Please close the top of a robot's upper arm, which holds a motor, a belt and cables. Buffer may drip on it, and it is wiped with 70% ethanol. It carries no load beyond a hand's touch.

The arm is a tub with round ends of 52 mm radius, 300 mm apart, and its walls are 6 mm thick at the top. x = 0 is the shoulder axis. There a hub flange, 64 mm in diameter and 6 mm high, sits on the arm, and a stop pin of 8 mm stands up 12 mm at x = -40. Behind x = 0 the arm's top is solid metal.

The shoulder housing hangs 7 mm above the arm. Its front is round, with a radius of 52 mm about the same axis. A technician must be able to take the lid off for belt service without opening the shoulder joint. Make it for 60 arms a year.

The lid must come off although hub and stop pin stand through it and the housing hangs 7 mm above. It can't be lifted there, so it slides out forward.

For that it has a slot 65 mm wide, open to the rear, which passes the 64 mm flange and the pin. The slot lies over the arm's solid end, so it exposes none of the drive; only a 0.5 mm gap remains round the front of the hub. The slot's pointed ends are rounded to 1.5 mm.

The lid is 3 mm aluminium 5052, laser cut to the arm's outline, drilled and powder coated. A flat part needs no tool, which suits 60 a year. With screw heads of 1.65 mm it still passes 2.3 mm under the housing.

Four M3 screws sit in the middle of the side walls, at x = 40 and 260, y = ±49. The rear pair is 63 mm from the shoulder axis. With the arm straight it lies outside the housing's 52 mm front, where a key reaches it.

The model, in CadQuery:

```python
"""Upper arm lid."""

import cadquery as cq

UPPER_L, LINK_R, LID_T = 300, 52, 3
LINK_WALL = 6
HUB_FLANGE = (64, 6)
CLEAR = {3: 3.4, 4: 4.5, 5: 5.5, 6: 6.6}

# Round at both joints
part = (
    cq.Workplane("XY")
    .center(UPPER_L / 2, 0)
    .slot2D(UPPER_L + 2 * LINK_R, 2 * LINK_R)
    .extrude(LID_T)
)

# Round the hub flange, open to the back
hub_d = HUB_FLANGE[0] + 1
opening = (
    cq.Workplane("XY")
    .center(-LINK_R, 0)
    .slot2D(2 * LINK_R + hub_d, hub_d)
    .extrude(LID_T)
)
part = part.cut(opening).edges("|Z").edges("<X").fillet(1.5)

# Lid screws
y = LINK_R - LINK_WALL / 2
result = (
    part.faces(">Z")
    .workplane(origin=(UPPER_L / 2, 0, 0))
    .rarray(UPPER_L - 80, 2 * y, 2, 2)
    .hole(CLEAR[3])
)
```
